A servo motor turning at up to 15,000 rpm, with 1.26 N m at peak, needs its shaft. Positions run backward from the rear face of the front bearing (8 × 19 × 6), which must hold the shaft both ways. A magnet sleeve with a 12.04 mm bore is bonded on from 10.3 to 92.3 mm. The rear bearing, 6 × 15 × 5, starts at 108.3 mm and is pushed forward by a spring. Behind it an encoder with a 6 mm bore slides on, from 120.3 mm. The driven hub has a blind 8 mm bore, open to the rear, from 12.2 to 23.2 mm ahead of the datum; a 2 × 2 × 8 key drives it and an M4 set screw, 20.7 mm ahead, keeps it in place. Yearly number: 400.

The magnet sleeve's bore is 12.04 mm, so the shaft starts as 12 mm ground bar of 42CrMo4. The middle stays as bought, with 0.02 mm a side for the adhesive, and only the ends are turned.

The two bearing seats are ground in line, because at 15,000 rpm any error between them shakes the rotor. A 10 mm shoulder and a circlip groove hold the front bearing's inner ring both ways. The rear shoulder is 8.4 mm across, so it touches only the inner ring.

Beyond the seats both ends are 0.01 mm under size, so hub and encoder slide on. The front end has a keyseat 1.2 mm deep and, opposite, a flat 6 mm long for the set screw. The weakest section is where keyseat and flat lie opposite each other: counting only the 6.2 mm core between them, shear is 16 × 1,260 / (π × 6.2³) = 27 MPa.

CAD program (build123d, mm):

```python
"""Rotor shaft."""

import math
from collections import namedtuple
from build123d import *

Reamed = namedtuple("Reamed", "spots d depth through", defaults=[False])
Step = namedtuple("Step", "d depth lead_in", defaults=[0])  # one diameter of a bore, measured from its mouth


def polar(radius, angle):
    return radius * math.cos(math.radians(angle)), radius * math.sin(math.radians(angle))


PILOT_PLAY = 0.04
RING_PRESS = 0.004  # k5 seats of ball bearings: +1 to +6 um at 6, +1 to +7 um at 8
LEAD_IN = 0.4
SMALL_CLIP_GROOVE = 0.9
TRANSDUCER_L, CASE_L, PLATE_T, REDUCER_L, ADAPTER_L = 54, 54, 8, 59, 20
FRONT_SHIELD_T = 8
FRAME_L = 112
CASE_AT = TRANSDUCER_L
PLATE_AT = CASE_AT + CASE_L
REDUCER_AT = PLATE_AT + PLATE_T
ADAPTER_AT = REDUCER_AT + REDUCER_L
MOTOR_AT = ADAPTER_AT + ADAPTER_L
FRAME_AT = MOTOR_AT + FRONT_SHIELD_T
REAR_SHIELD_AT = FRAME_AT + FRAME_L
B698 = (8, 19, 6)
B696 = (6, 15, 5)
HUB_ROOM = Step(18.5, 17)  # the room round the driven hub, ahead of the motor
INPUT_AT = MOTOR_AT - HUB_ROOM.depth + 0.5  # the front of the driven hub
HUB_END = 13
HUB_BORE = Reamed([(0, 0)], B698[0], 11)
KEY, KEY_L, KEY_SEAT, KEY_AT = 2, 8, 1.2, 183.3  # DIN 6885 A 2 x 2 x 8
STATOR_D = 32
FRAME_FRONT_D = 31
FRONT_SPIGOT, REAR_SPIGOT = (FRAME_FRONT_D - PILOT_PLAY, 3), (STATOR_D - PILOT_PLAY, 3)
FRONT_SEAT = 8.3  # two circlips hold the 698, and with it the rotor, both ways
FRONT_SHIELD_GROOVE = (20, FRONT_SEAT - B698[2])  # DIN 472 19: diameter, depth of its far side
ROTOR_AT = FRAME_AT + FRONT_SPIGOT[1] - FRONT_SHIELD_GROOVE[1]  # the rotor shaft's origin, its front bearing shoulder
ROTOR_D, ROTOR_SPAN = 12, REAR_SHIELD_AT - REAR_SPIGOT[1] - ROTOR_AT
ROTOR_START, ROTOR_END, SLIP = INPUT_AT + HUB_END - HUB_BORE.depth - ROTOR_AT, ROTOR_SPAN + 20, 0.01  # both ends g6
ROTOR_GROOVE = (7.6, -B698[2] - SMALL_CLIP_GROOVE)  # DIN 471 8
ROTOR_STEPS = [(B698[0] - SLIP, ROTOR_GROOVE[1] - 1), (B698[0] + RING_PRESS, 0), (10, 2), (ROTOR_D, ROTOR_SPAN - 2), (8.4, ROTOR_SPAN),
               (B696[0] + RING_PRESS, ROTOR_SPAN + B696[2] + 1), (B696[0] - SLIP, ROTOR_END)]
DRIVE_FLAT, FLAT_L = 3.4, 6  # from the axis


def side(angle, distance):
    """A face whose normal lies at that angle about Z; its second coordinate is z."""
    return Plane((*polar(distance, angle), 0), x_dir=(*polar(1, angle + 90), 0), z_dir=(*polar(1, angle), 0))


def stepped(start, steps, edge=LEAD_IN):
    """Half outline (radius, z) of a row of cylinders (diameter, end), with chamfered outside corners."""
    radii, points = [0, *(d / 2 for d, _ in steps), 0], []
    for before, r, after, (_, end) in zip(radii, radii[1:], radii[2:], steps):
        a, b = (min(edge, r - other) for other in (before, after))
        points += [(r - a, start), (r, start + a)] if a > 0.1 else [(r, start)]
        points += [(r, end - b), (r - b, end)] if b > 0.1 else [(r, end)]
        start = end
    return [p for p, q in zip(points, [(0, 0), *points]) if math.dist(p, q) > 1e-6]


def half_section(outline, bore=0):
    with BuildSketch(Plane.XZ) as section:
        Polygon((bore / 2, outline[0][1]), *outline, (bore / 2, outline[-1][1]), align=None)
    return section.sketch


def band(inside, outside, width, z=0, mode=Mode.ADD):
    revolve(half_section([(outside / 2, z), (outside / 2, z + width)], inside), Axis.Z, mode=mode)


def key_outline(z):
    """The key as seen from +Y, with its front end at z."""
    with BuildSketch(mode=Mode.PRIVATE) as outline:
        with Locations((0, z + KEY_L / 2)):
            SlotOverall(KEY_L, KEY, rotation=90)
    return outline.sketch


with BuildPart() as shaft:
    revolve(half_section(stepped(ROTOR_START, ROTOR_STEPS)), Axis.Z)
    band(ROTOR_GROOVE[0], ROTOR_D, SMALL_CLIP_GROOVE, ROTOR_GROOVE[1], Mode.SUBTRACT)
    with Locations((0, -DRIVE_FLAT, ROTOR_START)):
        Box(ROTOR_D, ROTOR_D, FLAT_L, align=(Align.CENTER, Align.MAX, Align.MIN), mode=Mode.SUBTRACT)
    with BuildSketch(side(90, B698[0] / 2 - KEY_SEAT)):
        add(key_outline(KEY_AT - ROTOR_AT))
    extrude(amount=KEY, mode=Mode.SUBTRACT)

result = shaft.part
```
